- Moves helium between the warm and cold ends of a cold head's first stage and holds the regenerator.
- Datum: the warm end face, on the axis.
- Cylinder bore 45 mm. A copper station surrounds the cold end; gas leaving there should sweep the cylinder wall.
- Warm end: a cap with an M36 x 1.5 thread enters 12 mm.
- Regenerator: copper mesh discs, 34.4 mm across, from 12 to 100 mm.
- Cold end: a 9.9 mm link enters 11.6 mm and is held by a 4 x 40 mm cross pin at 115 mm. It pulls a second displacer, whose face lies at 121.8 mm. A wave spring 0.8 mm high fits between the two.
- At most 150 N on the link, 72 cycles a minute, 10,000 hours.
- 300 K at one end, 80 K at the other; the stage yields about 20 W. Dry helium.
- Make 300 a year.

With 220 K between its ends, the body must insulate. Phenolic laminate conducts about 0.3 W/mK, so the 5.1 mm wall round the mesh leaks 0.3 x 0.000633 x 220 / 0.1 = 0.4 W. The same wall in stainless steel, at 12 W/mK, would leak 17 W, nearly all the stage yields. It is turned and bored from rod.

Over the mesh the outside is 44.6 mm. A closer fit would shuttle more heat down the cylinder wall. The last 16 mm are 44 mm, which opens a 0.5 mm gap where gas sweeps the wall inside the station.

The link blocks the middle of the cold end, so gas leaves sideways. A 25 mm chamber behind the mesh feeds four 3 mm ports, and an outer groove spreads their flow all round. The chamber's edge is the shoulder that stops the mesh.

Overall length is 121 mm, which leaves the spring its 0.8 mm. The link's pin bears on 30 mm of phenolic: 150 / (4 x 30) = 1.3 MPa.

CAD program (CadQuery, mm):

```python
"""Large displacer."""

import cadquery as cq

BORE_1 = 45
CAP_M = 36
LARGE_PLENUM = 25
LARGE_L = 121
MESH_D = 34.4
MESH_END = 100
LARGE_THREAD = 15
LINK_D, LINK_SOCKET, PIN_D, PIN_IN, PORT_D = 10, 12, 4, 6, 3
LARGE_PORTS = MESH_END + 3


def turned(*outline):
    """Revolves an outline of (diameter, z)."""
    points = [(d / 2, z) for d, z in outline]
    return cq.Workplane("XZ").polyline(points).close().revolve(360, (0, 0), (0, 1))


def cross_hole(d, z, plane):
    return cq.Workplane(plane, origin=(0, 0, z)).circle(d / 2).extrude(BORE_1, both=True)


body = turned(
    (CAP_M, 0),
    (BORE_1 - 0.4, 0),  # a closer fit would shuttle heat down the wall
    (BORE_1 - 0.4, LARGE_PORTS - 2),
    (BORE_1 - 3, LARGE_PORTS - 2),
    (BORE_1 - 3, LARGE_PORTS + 2),
    (BORE_1 - 1, LARGE_PORTS + 2),  # cold gas sweeps the station's wall in this gap
    (BORE_1 - 1, LARGE_L),
    (LINK_D, LARGE_L),
    (LINK_D, LARGE_L - LINK_SOCKET),
    (0, LARGE_L - LINK_SOCKET),
    (0, LARGE_PORTS + 2),
    (LARGE_PLENUM, LARGE_PORTS + 2),
    (LARGE_PLENUM, MESH_END),
    (MESH_D, MESH_END),
    (MESH_D, LARGE_THREAD),
    (CAP_M, LARGE_THREAD),
)

result = (
    body.cut(cross_hole(PORT_D, LARGE_PORTS, "YZ"))
    .cut(cross_hole(PORT_D, LARGE_PORTS, "XZ"))
    .cut(cross_hole(PIN_D, LARGE_L - PIN_IN, "YZ"))
)
```
